Four uprights hold the floor and roof plates of a delivery robot's cargo body apart.

- The plates are 4.76 thick, with 518 between them, and have 5.5 mm holes for M5 screws on each upright's axis, at x = ±154, y = -170 and 92.
- Room for a 24 mm square about that axis; a plastic liner lies inside it. Behind the rear pair's axes there is only 10 mm, up to the back sheet.
- A 1.52 mm back sheet lies against the rear pair at y = -180. It is fixed with M4 at 59, 279 and 479 above the floor plate, and its holes may be a little off.
- Loads on one upright: 160 N down or 110 N up when someone leans on an open door, and 25 N sideways at the top when the stop button is pushed.
- Dry, indoors. 12,000 a year, at low cost.

Stock 20 × 20 aluminium profile with 6 mm slots does all of this after sawing to 518 and tapping M5, 16 deep, into the core at both ends. The plates' screws reach 11 mm into the thread.

The slots pay off on the rear pair: M4 slot nuts slide to wherever the back sheet's holes are, so no cross holes need drilling. The front pair is the same piece, which saves a second part number.

Loads are small. If both ends are held square, 25 N at the top bends the post with 25 × 518 / 2 = 6.5 N·m. The section modulus is about 740 mm³, so the stress is 9 MPa. The 160 N along its length spreads over some 184 mm², under 1 MPa.

The part in build123d (millimetres):

```python
"""Body post."""

from build123d import *

POST, POST_THREAD = 20, 16  # slot 6 profile
BAY_H = 259


def level(z):
    return Plane.XY.offset(z)


def drill(plane, points, diameter, depth):
    """Holes from a plane, along its normal (against it if depth is negative)."""
    with BuildSketch(plane) as pattern:
        with Locations(*points):
            Circle(diameter / 2)
    extrude(pattern.sketch, amount=depth, dir=plane.z_dir, mode=Mode.SUBTRACT)


def post_section():
    """20 x 20 profile with four 6 mm slots and a 4.2 core."""
    with BuildSketch() as section:
        RectangleRounded(POST, POST, 1.5)
        slot = [(4, 2.8), (6.7, 5.5), (8.2, 5.5), (8.2, 3.1), (11, 3.1)]
        with PolarLocations(0, 4):
            Polygon(*[(x, -y) for x, y in slot], *slot[::-1], align=None, mode=Mode.SUBTRACT)
        Circle(2.1, mode=Mode.SUBTRACT)
    return section.sketch


length = 2 * BAY_H

with BuildPart() as post:
    extrude(post_section(), amount=length, dir=(0, 0, 1))
    drill(Plane.XY, [(0, 0)], 5, POST_THREAD)
    drill(level(length), [(0, 0)], 5, -POST_THREAD)

result = post.part
```
